A drone's arm folds about this pin, which also holds the hinge's spring cartridge together. Distances run along the pin from the outer face of the frame's thin lug.

- 0 to 2.5 mm: the lug, plastic, bore Ø4.
- 2.5 to 4.5 mm: the arm's bronze bush, bore Ø4.
- Beyond that: a spring and a sliding cam, bore Ø4.1.
- 17 to 23 mm: a fixed cam's bore, Ø4.1, closed at 23 mm by a 1.5 mm floor with a Ø2.7 hole. An M2.5 screw, 6 mm under its head, comes through it from outside.
- Outside the lug, a cover leaves 1.3 mm.
- The spring pulls cam and lug apart with up to 143 N, and the pin holds them. The arm adds 52 N sideways at the bush.
- Outdoor use; 20,000 a year.

The pin is both a journal and a tie rod. Bronze turns on it in dust, so it needs a hard, smooth surface that doesn't rust: 420 stainless steel, turned, hardened to 45 HRC and ground to Ø3.96 mm.

The shank is 23 mm long and ends on the cam's floor. Tightening the screw therefore clamps steel on steel and doesn't squeeze the plastic lugs.

The end is tapped M2.5, with 5.5 mm of thread for the 4.5 mm of screw that reaches it. That is the weakest section in tension: 143 N / 7.4 mm² = 19 MPa.

A Ø7 mm head spreads the pull over 26 mm² of plastic, 5.5 MPa. It is 1 mm high, to pass under the cover, and has a 1 mm slot so that a driver can hold the pin while the screw is turned.

CAD program (CadQuery, mm):

```python
"""Hinge pin, head up. The thin lug's outer face, from which the brief's distances run, is at z = 10.5; they run down, toward -z."""

import cadquery as cq

PIN_D, PIN_HEAD_D, PIN_HEAD_H, PIN_END = 4, 7, 1, -12.5
THIN_LUG = (8, 10.5)
SLOT_W = 1
SLOT_DEPTH = 0.6


def rod(z, d, length):
    return cq.Workplane("XY", origin=(0, 0, z)).circle(d / 2).extrude(length)


def turn(profile):
    """Revolves a profile of (radius, z) about z."""
    return cq.Workplane("XZ").polyline(profile).close().revolve(360, (0, 0, 0), (0, 1, 0))


r, head = PIN_D / 2 - 0.02, THIN_LUG[1] + PIN_HEAD_H
slot = cq.Workplane("XY", origin=(0, 0, head - SLOT_DEPTH)).box(
    10, SLOT_W, SLOT_DEPTH, centered=(True, True, False)
)

result = (
    turn([
        (0, PIN_END),
        (r - 0.3, PIN_END),
        (r, PIN_END + 0.3),
        (r, THIN_LUG[1]),
        (PIN_HEAD_D / 2, THIN_LUG[1]),
        (PIN_HEAD_D / 2, head - 0.3),
        (PIN_HEAD_D / 2 - 0.3, head),
        (0, head),
    ])
    .cut(rod(PIN_END, 2.5, 5.5))
    .cut(rod(PIN_END, 2.05, 7))
    .cut(slot)
)
```
